- One of two parallel claws of a log grapple's jaw. This jaw's claws pass outside those of the opposite jaw.
- Datum: the jaw's pivot, a 35 mm pin; x points away from the opposite jaw, z up. The opposite pivot is at x = −480.
- A 65 mm tube at x = 42, z = −62 joins this claw to the jaw's other parts and drives it.
- The opposite claw's outer face lies 19 mm inside this claw's outer face.
- The closed jaws must hold a 150 mm stem under a plate at z = −46. The jaw opens by 112°, and the tips must then be 900 mm apart.
- Load: 7.8 kN at the tip, in the worst case on one claw.
- Scrapes through soil and stones.
- 300 a year.

Stones would soon round off plain steel, so the claw is 15 mm plate of 450 HB, laser-cut in one piece. It leaves 4 mm to the passing claw.

The gripping edge is an arc of 248 mm radius. With the jaws crossed, it and its opposite close round a stem of about 121 mm. The tip is some 540 mm from the pivot; opened by 112°, the tips are about 1040 mm apart.

The claw is deepest near the pivot, about 80 mm halfway and under 30 mm at the tip, because the bending moment falls the same way. Halfway, 7.8 kN × 313 mm / 16 000 mm³ gives about 150 MPa.

The eye has a 42 mm radius round the pin. Round the tube there are 16 mm of plate for the weld. The tip's corners have 4 mm radii. The pin's hole is bored after welding, in line with its partner.

The model, in build123d:

```python
"""Outer tine, lying flat: the origin is on the jaw's pivot, x is as in the brief, y is the brief's z, and the thickness runs along z."""

import math
from build123d import *

WELD_PLAY = 0.4
PIVOT_D = 35
TINE_T, TINE_EYE, TINE_HEEL, TINE_TIP_R = 15, 42, 49, 4
TINE_HOLLOW, TINE_HOLLOW_R = (-318, 64), 248
TINE_BELLY, TINE_OUT, TINE_IN = (-245, -256), ((-455, -202), (-531, -110)), ((-15, -189), (80, -93))
TINE_TOOTH, TINE_TOOTH_R = (-100, -94), 34
TUBE_AT = (42, -62)
TUBE_D = 65


def polar(length, angle):
    return Vector(length * math.cos(math.radians(angle)), length * math.sin(math.radians(angle)))


def tine_outline(tooth):
    hollow = Vector(TINE_HOLLOW)
    touch = math.degrees(math.atan2(hollow.Y, hollow.X) - math.acos((TINE_EYE + TINE_HOLLOW_R) / hollow.length))
    heel = math.degrees(math.atan2(TUBE_AT[1], TUBE_AT[0]) + math.acos((TINE_EYE - TINE_HEEL) / Vector(TUBE_AT).length))
    root, point = hollow - polar(TINE_HOLLOW_R, touch), hollow + polar(TINE_HOLLOW_R, 222)
    foot = Vector(TUBE_AT) + polar(TINE_HEEL, -36)
    with BuildSketch() as outline:
        with BuildLine():
            for way, (middle, end) in ((-1, TINE_OUT), (1, (TINE_IN[0], foot))):
                back = TangentArc(TINE_BELLY, middle, tangent=(way, 0))
                TangentArc(middle, end, tangent=back % 1)
            Line(TINE_OUT[1], point)
            ThreePointArc(point, hollow + polar(TINE_HOLLOW_R, 270), root)
            Line(root, polar(TINE_EYE, touch))
            CenterArc((0, 0), TINE_EYE, heel, touch - heel)
            Line(polar(TINE_EYE, heel), Vector(TUBE_AT) + polar(TINE_HEEL, heel))
            CenterArc(TUBE_AT, TINE_HEEL, -36, heel + 36)
        make_face()
        fillet(outline.vertices().sort_by(Axis.X)[:2], TINE_TIP_R)
        if tooth:
            with Locations(TINE_TOOTH):
                Circle(TINE_TOOTH_R)
            fillet([v for v in outline.vertices() if abs((Vector(v) - Vector(TINE_TOOTH)).length - TINE_TOOTH_R) < 0.01], 40)
    return outline.sketch


JAW_HOLES = [((0, 0), PIVOT_D), (TUBE_AT, TUBE_D + WELD_PLAY)]
outline = tine_outline(False)
thick = TINE_T
holes = JAW_HOLES

with BuildPart() as part:
    extrude(outline, amount=thick, dir=(0, 0, 1))
    for centre, d in holes:
        with Locations(centre):
            Hole(d / 2)

result = part.part
```
